- Separates the electrical bay of a small tow cart from the drive wheels' dirt, and carries the control board and two motor drivers.
- Coordinates: x from the centreline, y forward from mid-body, z from the ground.
- Side walls: inner faces at x = ±188, 2 mm thick, slots 24.2 × 2.2 at y = 215 and 275 for a sheet whose top is at z = 180.
- Bay floor: top at z = 120, rear edge at y = 299.
- Behind: a fixed steel channel with its front face at y = 183, up to z = 215.
- Below: moving cables reach z = 170, with the drive unit at the top of its travel.
- Cables cross into the bay above z = 235.
- Board 190 × 100, centred at y = 246, fixing holes on 180 × 90 and 60 × 90.
- Drivers at x = ±128, 220 g each, M4 holes 90 apart along y.
- 150 vehicles a year.

One folded sheet can be both the shelf and the splash wall. I use 2 mm DC01, laser-cut and bent twice into a step: a shelf 119 mm deep with its top at z = 180, a rear wall that rises to 228, and a front wall that drops 60 mm onto the bay floor.

The rear wall's face at y = 186 clears the channel by 3 mm, and its top stays under the cables that cross at 235. The shelf's underside, at 178, is 8 mm over the moving cables at their highest. The two folds run the full width and stiffen the shelf, which carries only light units.

Tabs at both ends set its height in the walls before it is welded. Eight 4.2 mm holes take pressed standoffs for the board, and four 5.4 mm holes take pressed M4 nuts for the drivers. All screws can then be driven from above, without a hand under the shelf.

CAD program (OpenSCAD, mm):

```openscad
// Bulkhead. A step from wall to wall that shuts the electrical bay off from the wheels, and carries the board and the drivers. The origin lies on its top, under the board's middle.

$fn = 96;
eps = 0.01;

SKIN = 2;
FRAME = 3;
BEAM = 15;
HALF_WIDTH = 190;
INSIDE = HALF_WIDTH - SKIN;
CASTER_H = 102;
FRONT_FLOOR_Z = CASTER_H + BEAM + FRAME;
SHELF_Y = 246;
SHELF_Z = 180;
BULKHEAD_Y = [186, 305];
BULKHEAD_TOP_Z = 228;
BOARD_SCREWS = [180, 90];
BOARD_PROPS = [60, 90];
DRIVER_X = 128;
DRIVER_SCREWS = 90;
WALL_TAB = 24;
WALL_TABS = [215, 275];  // y of each tab
CLINCH_D = 5.4;  // shank of an M4 self-clinching nut
STANDOFF_D = 4.2;

// The corners of a rectangle.
function grid(pitch) = [for (i = [-1, 1], j = [-1, 1]) [i * pitch[0] / 2, j * pitch[1] / 2]];

function arc(r, from, to, steps = $fn / 4) =
    [for (i = [0 : steps]) let (a = from + (to - from) * i / steps) r * [cos(a), sin(a)]];

// Round holes right through the sheet.
module drill(spots, d) {
    for (p = spots)
        translate([p[0], p[1], -SKIN - eps])
            cylinder(d = d, h = SKIN + 2 * eps);
}

// Section of a folded edge. The origin is the sharp outside corner; x: away from the sheet; height: over the outside.
module flange(height, t) {
    bend = [-2 * t, 2 * t];
    polygon(concat(
        [for (p = arc(2 * t, -90, 0)) bend + p],
        [[0, height], [-t, height]],
        [for (p = arc(t, 0, -90)) bend + p]
    ));
}

// Tabs on both ends of a cross member whose top lies at z = 0.
module wall_tabs(places, t, origin_y = 0) {
    for (s = [-1, 1], y = places)
        translate([s * INSIDE, y - origin_y, -t / 2])
            cube([2 * SKIN, WALL_TAB, t], center = true);
}

BOARD_HOLES = concat(grid(BOARD_SCREWS), grid(BOARD_PROPS));
DRIVER_HOLES = grid([2 * DRIVER_X, DRIVER_SCREWS]);

rear = BULKHEAD_Y[0] - SHELF_Y;
front = BULKHEAD_Y[1] - SHELF_Y;

module section() {
    translate([rear + 2 * SKIN, -SKIN])
        square([front - rear - 4 * SKIN, SKIN]);
    translate([rear, -SKIN])
        mirror([1, 0])
            flange(BULKHEAD_TOP_Z - SHELF_Z + SKIN, SKIN);
    translate([front, 0])
        mirror([0, 1])
            flange(SHELF_Z - FRONT_FLOOR_Z, SKIN);
}

difference() {
    union() {
        rotate([90, 0, 90])
            linear_extrude(height = 2 * INSIDE, center = true)
                section();
        wall_tabs(WALL_TABS, SKIN, SHELF_Y);
    }
    drill(BOARD_HOLES, STANDOFF_D);
    drill(DRIVER_HOLES, CLINCH_D);
}
```
